Outlet piece of a two-component dispensing head. It takes both pastes from the manifold to a disposable static mixer, and they must not meet before they are inside it, or the outlet cures shut.

Datum: the manifold's seat, on the outlet's axis, downward.
- Manifold: recess 48 mm wide, 2 deep; two 8.5 mm outlets at ±8; four M4 threads on a 39 circle.
- Mixer: an open bell, 16 mm wide at the rim and 13 at 12 mm deep, which must seal at any angle.
- A threaded shroud, 7/8-14 UNF, 14 mm deep, draws the bell on.
- Pressure up to 28 bar.
- Changing the mixer must not disturb the joint at the manifold.
- 20 a year.

Cured adhesive has to be scraped off, so the nose is 304 stainless: turned and threaded, then drilled from both ends.

A 48 mm flange, 20 thick, centres in the recess. Its own four M4 screws clamp an O-ring round each outlet, so the joint stays tight when the shroud comes off. The O-rings' 12 mm recesses see 633 N at 28 bar, 160 N a screw.

Below are 12 mm of thread and an 8 mm cone, from 16.5 down to 14.5 mm. The bell's rim stops where the cone is 16 mm, at any angle.

The outlets are 16 mm apart, too wide for the bell. So 8.5 mm holes go 15 deep from above, and 5.6 mm holes at ±3.5 come 38 up from the tip. They overlap over 10 mm of depth, an opening larger than the small hole. A 1.4 mm wall parts the pastes right to the tip.

CAD program (build123d, mm):

```python
"""Mixer nose. It keeps the components apart until they are in the mixer, whose bell seals on its cone at any angle."""

import math
from build123d import *

UP = (0, 0, 1)
DOWN = (0, 0, -1)
RIGHT = (1, 0, 0)
BACK = (0, 1, 0)
BOTH = (-1, 1)
CLEAR = {3: 3.4, 4: 4.5, 5: 5.5, 6: 6.6, 8: 9, 10: 11}
LEAD_IN = 0.5
PLAY = 0.04  # off a pilot or a slip-fit shaft
OUTLET_SEAL = (12, 1.2)
PASSAGE = 8.5
OUTLET_X = 8
UNF = 22.22
NOSE_CONE = (16.5, 14.5, 8)
NOSE_D = 48
NOSE_FLANGE = 20
NOSE_RELIEF = 3
NOSE_THREAD = 12
NOSE_PCD = 39
NOSE_L = NOSE_FLANGE + NOSE_RELIEF + NOSE_THREAD + NOSE_CONE[2]
NOSE_INLET, NOSE_PORT_D, NOSE_PORT_X, NOSE_PORT_DEEP = 15, 5.6, 3.5, 38


def at(point=(0, 0, 0), way=UP, x=None):
    """The place whose z runs along way."""
    return Plane(origin=point, x_dir=x or (BACK if abs(way[0]) > 0.9 else RIGHT), z_dir=way).location


def level(spots, z):
    return [(x, y, z) for x, y in spots]


def square(along, side=None, x=0, y=0):
    return [(x + a * along / 2, y + b * (side or along) / 2) for a in BOTH for b in BOTH]


def bolt_circle(d, x=0, y=0):
    return square(d / math.sqrt(2), None, x, y)


def turned(profile, mode=Mode.ADD):
    with BuildSketch(Plane.XZ) as half:
        Polygon(*profile, align=None)
    revolve(half.sketch, Axis.Z, mode=mode)


def drill(points, way, d, depth):
    """Holes from the face that looks along way."""
    with Locations(*[at(p, way) for p in points]):
        Cylinder(d / 2, depth, align=(Align.CENTER, Align.CENTER, Align.MAX), mode=Mode.SUBTRACT)


def passage(points, way, d, depth):
    """Holes that end in the point of a 140 degree drill."""
    drill(points, way, d, depth)
    with Locations(*[at(p, way) * Pos(0, 0, -depth) for p in points]):
        Cone(0, d / 2, d / 2 * math.tan(math.radians(20)), align=(Align.CENTER, Align.CENTER, Align.MAX), mode=Mode.SUBTRACT)


def nose_profile():
    """From the tip: cone, thread, relief and flange."""
    rim, shoulder, relief = (NOSE_D - PLAY) / 2, NOSE_CONE[2] - NOSE_L, UNF / 2 - 1.4
    return [(0, -NOSE_L), (NOSE_CONE[1] / 2, -NOSE_L), (NOSE_CONE[0] / 2, shoulder), (UNF / 2 - 1, shoulder), (UNF / 2, shoulder + 1), (UNF / 2, shoulder + NOSE_THREAD),
            (relief, shoulder + NOSE_THREAD), (relief, -NOSE_FLANGE), (rim, -NOSE_FLANGE), (rim, -LEAD_IN), (rim - LEAD_IN, 0), (0, 0)]


inlets = [(s * OUTLET_X, 0, 0) for s in BOTH]
with BuildPart() as nose:
    turned(nose_profile())
    drill(inlets, UP, *OUTLET_SEAL)
    passage(inlets, UP, PASSAGE, NOSE_INLET)
    passage([(s * NOSE_PORT_X, 0, -NOSE_L) for s in BOTH], DOWN, NOSE_PORT_D, NOSE_PORT_DEEP)
    drill(level(bolt_circle(NOSE_PCD), 0), UP, CLEAR[4], NOSE_FLANGE)

result = nose.part
```
